This box stands on a servo motor and carries its power receptacle, with room below for six leads.

Datum: the motor's flat top and the centre of its lead hole; lengths run along the shaft, then across.
- Motor: flat 44 wide, ending 25.5 behind the centre; M3 threads at 42 x 36, open to the motor's inside, under a gasket 0.85 thick when clamped. A rubber lip 23 across and 1.5 high rings the lead hole. An earth screw 13 behind and 12 aside is 8.3 across and 5 high.
- Receptacle: flange 38 square x 2.5, on its own 0.85 gasket, M3 screws on a 29.4 square reaching 4.3 below the gasket. Its back is 26 across, and it hangs 13 below the flange with its solder cups. Its barrel stands 18.5 above the flange.

The barrel's mouth may be 65 above the flat. The leads need at least 15 mm of height to coil in. Coolant splash, IP65; 5,000 a year.

Metal is wanted here, so that the receptacle can be earthed through the box. A380, die-cast, gives the hollow shape directly; only the foot and the screw holes are machined.

The box is 50 x 44, which fills the flat and stops just short of the motor's end, and 32 high. The receptacle sits in a recess 3.35 deep, exactly its flange and gasket, so it ends flush. Its cups then hang 17 mm above the motor's top, enough for the leads to coil. The barrel's mouth comes to 51 above the flat.

A 27 mm opening passes the receptacle's back. Its M3 threads are blind, 5 deep, in bosses that hang 7.6 below the recess and close them against coolant.

Long M3 screws run from the top through corner columns into the motor, outside the room, so one set of holes clamps box and gasket. The motor's threads run through its wall, so these screws carry a sealing patch to keep coolant out. Walls are 3 mm at the foot, with 1° of draft outside and 2° inside.

The part in build123d (millimetres):

```python
"""Power pedestal."""

import math
from build123d import *

STOCK = 0.6  # on faces that are machined
DRAFT_LONG = 1
DRAFT_CORE = 2
DRAFT_POCKET = 3.5
CAST_R, POCKET_R = 1.2, 2.5
TAPS = {2.5: (2.05, 0.45), 3: (2.5, 0.5), 4: (3.3, 0.7), 5: (4.2, 0.8), 6: (5, 1)}
DRILL_POINT = 140
GASKET_FITTED = 0.85
PEDESTAL = (50, 44)
PEDESTAL_H = 32
PEDESTAL_R = 1.5
PEDESTAL_SCREWS, PEDESTAL_HOLE = (42, 36), 3.2
PEDESTAL_WALL, COLUMN_R = 3, 4.8
POWER_FLANGE = 38
POWER_FLANGE_T = 2.5
POWER_SCREWS = 29.4
POWER_HOLE = 27
POWER_LEDGE = 3
POWER_THREAD = 5
POWER_BOSS = (8, 7.6)  # closes the threads of the receptacle
HANGING = (Align.CENTER, Align.CENTER, Align.MAX)


def corners_of(length, width):
    return [(a * length / 2, b * width / 2) for a, b in ((1, 1), (-1, 1), (-1, -1), (1, -1))]


def lean(height, angle):
    return height * math.tan(math.radians(angle))


def half_section(points):
    """A section to revolve about Z, through (radius, z) or (radius, z, corner radius)."""
    with BuildSketch() as section:
        Polygon(*[p[:2] for p in points], align=None)
        for r, z, radius in [p for p in points if len(p) == 3]:
            fillet(section.vertices().sort_by_distance((r, z, 0))[0], radius)
    return Plane.XZ * section.sketch


def drafted(outline, height, angle, end_radius=0):
    """An outline on z = 0 drawn up or down, narrowing by the draft angle."""
    with BuildPart() as prism:
        extrude(outline, abs(height), dir=(0, 0, height))
        draft([f for f in prism.faces() if abs(f.normal_at().Z) < 0.5], Plane((0, 0, 0), z_dir=(0, 0, height)), angle)
        if end_radius:
            fillet(prism.edges().group_by(Axis.Z)[-1 if height > 0 else 0], end_radius)
    return prism.part


def drill_depth(size, thread):
    return thread + 2 * TAPS[size][1]


def drill_tip(diameter):
    return lean(diameter / 2, 90 - DRILL_POINT / 2)


def tapped_hole(size, thread):
    """A blind thread from z = 0 down, with its tap drill and the drill's point."""
    core, end = TAPS[size][0], drill_depth(size, thread)
    with BuildPart() as hole:
        revolve(half_section([(0, 0), (size / 2, 0), (size / 2, -thread), (core / 2, -thread), (core / 2, -end), (0, -end - drill_tip(core))]), Axis.Z)
    return hole.part


def room_outline(size, screws, wall, column):
    """The inside of a connector box: a rectangle less a column at each screw."""
    with BuildSketch() as room:
        Rectangle(size[0] - 2 * wall, size[1] - 2 * wall)
        with Locations(*corners_of(*screws)):
            Circle(column, mode=Mode.SUBTRACT)
        fillet(room.vertices(), POCKET_R)
    return room.sketch


def rounded_square(length, width, radius):
    with BuildSketch() as outline:
        RectangleRounded(length, width, radius)
    return outline.sketch


def pedestal_room():
    return room_outline(PEDESTAL, PEDESTAL_SCREWS, PEDESTAL_WALL, COLUMN_R)


RECESS_FLOOR = PEDESTAL_H - POWER_FLANGE_T - GASKET_FITTED


def pedestal_casting():
    """The power pedestal as it leaves the die; z = 0 is its face on the gasket."""
    ceiling, recess = RECESS_FLOOR - POWER_LEDGE, POWER_FLANGE + 0.4
    with BuildPart() as casting:
        with Locations((0, 0, -STOCK)):
            add(drafted(rounded_square(*PEDESTAL, PEDESTAL_R), PEDESTAL_H + STOCK, DRAFT_LONG, 0.5))
            add(drafted(pedestal_room(), ceiling + STOCK, DRAFT_CORE, CAST_R), mode=Mode.SUBTRACT)
        # Screw bosses, recess and opening for the receptacle
        with Locations((0, 0, RECESS_FLOOR)):
            with GridLocations(POWER_SCREWS, POWER_SCREWS, 2, 2):
                Cone(POWER_BOSS[0] / 2 - lean(POWER_BOSS[1], DRAFT_POCKET), POWER_BOSS[0] / 2 + 0.3, POWER_BOSS[1], align=HANGING)
            add(drafted(rounded_square(recess, recess, (recess - POWER_SCREWS) / 2), PEDESTAL_H - RECESS_FLOOR, -DRAFT_POCKET), mode=Mode.SUBTRACT)
            Cone(POWER_HOLE / 2, POWER_HOLE / 2 + lean(POWER_LEDGE, DRAFT_POCKET), POWER_LEDGE, align=HANGING, mode=Mode.SUBTRACT)
    return casting.part


with BuildPart() as pedestal:
    add(pedestal_casting())
    split(bisect_by=Plane.XY, keep=Keep.TOP)
    with GridLocations(*PEDESTAL_SCREWS, 2, 2):
        Hole(PEDESTAL_HOLE / 2)
    with Locations((0, 0, RECESS_FLOOR)), GridLocations(POWER_SCREWS, POWER_SCREWS, 2, 2):
        add(tapped_hole(3, POWER_THREAD), mode=Mode.SUBTRACT)

result = pedestal.part
```
